A hand knob locks a sliding seat by driving an M8 stud upward through the bottom of a square steel sleeve. The sleeve's wall is only 2 mm thick, so the thread needs a home of its own. That is your piece.

From the sleeve's underside, downward:

- the wall has a 12.2 mm hole on the stud's axis, and nothing may stand up past the wall into the sleeve, where an arm slides;
- the flat of the underside is 29 mm wide;
- when the knob is tight, its hub is 11 mm below, and it needs at least 2 mm left for wear.

A strong hand gives the stud about 2.5 kN. The knob is loosened for each new patient. One per machine, 200 a year.

Two millimetres of wall would hold less than two turns of an M8 thread. I add a turned boss with M8 right through its 9.8 mm. Less the end chamfers, 8.8 mm of thread works, and 2.5 kN shears it with about 2,500 / (π × 6.65 × 8.8 × 0.5) = 27 MPa. Mild steel carries that and welds to the sleeve.

The spigot is 12 mm across and 1.8 mm long. It centres the boss in its hole and stops 0.2 mm short of the sliding face.

The body is 26 mm across, which leaves 1.5 mm of flat on each side for a weld, and spreads the stud's pull over the thin wall. At 8 mm deep it keeps 3 mm to the knob's hub. The thread is tapped after welding, so that heat and spatter don't spoil it.

CAD program (build123d, mm):

```python
"""Knob boss, drawn upside down: z = 0 is the spigot's end, z points down in the machine, and the sleeve's underside is at z = 1.8."""

from build123d import *

BREAK = 0.5  # lead-in chamfer of turned pieces
BOSS_M8 = [(12, 1.8), (26, 8)]


def outline(points, radius):
    """A polygon with rounded corners; radius is one for all, or one for each corner."""
    radii = radius if isinstance(radius, (list, tuple)) else [radius] * len(points)
    with BuildSketch() as shape:
        with BuildLine():
            Polyline(*points, close=True)
        make_face()
        for point, r in zip(points, radii):
            if r:
                fillet(shape.vertices().sort_by_distance((*point, 0))[0], r)
    return shape.sketch if shape.face().normal_at().Z > 0 else Sketch([-shape.face()])


def spin(points, mode=Mode.ADD):
    """Revolves (radius, z) points about z."""
    revolve(Plane.XZ * outline(points, 0), Axis.Z, mode=mode)


def stepped(steps, bevel=BREAK):
    """The (radius, z) profile of a turned piece, with a lead-in on each outside corner, and a bevel on each shoulder that faces z = 0."""
    points, z = [], 0
    sizes = [0, *(d for d, _ in steps), 0]
    for before, (d, length), after in zip(sizes, steps, sizes[2:]):
        edge = bevel if before else BREAK
        points += [(d / 2 - edge, z), (d / 2, z + edge)] if d > before else [(d / 2, z)]
        z += length
        points += [(d / 2, z - BREAK), (d / 2 - BREAK, z)] if d > after else [(d / 2, z)]
    return points


def long(steps):
    return sum(length for _, length in steps)


def turn(steps, bore=0, bevel=BREAK):
    """A turned piece from z = 0 up, bored or tapped right through."""
    end = long(steps)
    inside = [(bore / 2 + BREAK, end), (bore / 2, end - BREAK), (bore / 2, BREAK), (bore / 2 + BREAK, 0)] if bore else [(0, end), (0, 0)]
    spin(stepped(steps, bevel) + inside)


with BuildPart() as boss:
    turn(BOSS_M8, 8)

result = boss.part
```
